The conveyor's gear motor sits in a dry bay at the machine's rear, reached through an opening in the rear wall. Design the cover for that opening. It guards the gears, must need a tool to remove, and has to let the 30 W motor's heat out.

From the opening's lower corner nearest the chamber, x runs away from the chamber and z upward. The opening is 238 x 150 mm. The wall has M5 threads at x 10 and 228, z −10 and 160. On its outer face there is room from x −22, where a cable gland stands, to x 266, and from z −32 to 180.

Inside, the open gears turn at x 12 to 24. A bearing plate stands at x 36 to 46, and the motor behind it fills x 46 to 138, z 43 to 103, with its nearest face 71 mm in from the wall's outer face.

The cover carries no load beyond handling. Thirty a year.

This is a guard first and a vent second, so I make it a flat plate with small holes that keep clear of the gears.

It is routed from 5 mm PVC sheet, 278 x 190 mm. At thirty a year a flat routed blank needs no tooling. It laps the opening by 20 mm on every side, which puts the upper and lower screws midway between the opening and the cover's edge, 10 mm from each. On the chamber side it stops 2 mm short of the cable gland.

Four 5.5 mm holes take M5 screws, so the cover comes off only with a tool.

Thirty vents of 6 mm, in six columns and five rows at 20 mm pitch, give 30 x 28.3 = 850 mm² of opening. A finger does not pass 6 mm. The first column is at x 71, beyond the bearing plate, so no hole looks straight onto the gears.

CAD program (build123d, mm):

```python
"""Drive cover. The opening's lower corner nearest the chamber, from which the brief measures, lies here at (654, 530).
The brief's z is y here, and the cover's outer face is at z = 0."""

from build123d import *

def grid(us, vs):
    return [(u, v) for u in us for v in vs]


def grown(box, by):
    return box[0] - by, box[1] + by, box[2] - by, box[3] + by


THIN = 5
COVER_R = 5
CLEAR = {3: 3.4, 4: 4.5, 5: 5.5, 6: 6.6}  # holes for screws
SMALL_VENT_D = 6
DRIVE_OPENING = (654, 892, 530, 680)
DRIVE_COVER = grown(DRIVE_OPENING, 20)
DRIVE_SCREWS = grid((664, 882), (520, 690))
DRIVE_VENTS = grid(range(725, 830, 20), range(565, 650, 20))


def rect(u0, u1, v0, v1, r=0, mode=Mode.ADD):
    with Locations(((u0 + u1) / 2, (v0 + v1) / 2)):
        if r:
            RectangleRounded(u1 - u0, v1 - v0, r, mode=mode)
        else:
            Rectangle(u1 - u0, v1 - v0, mode=mode)


def holes(d, points):
    with Locations(*points):
        Circle(d / 2, mode=Mode.SUBTRACT)


box = DRIVE_COVER
t = THIN
r = COVER_R
drilled = [(CLEAR[5], DRIVE_SCREWS), (SMALL_VENT_D, DRIVE_VENTS)]

with BuildPart() as p:
    with BuildSketch():
        rect(*box, r)
        for d, points in drilled:
            holes(d, points)
    extrude(amount=t)

result = p.part
```
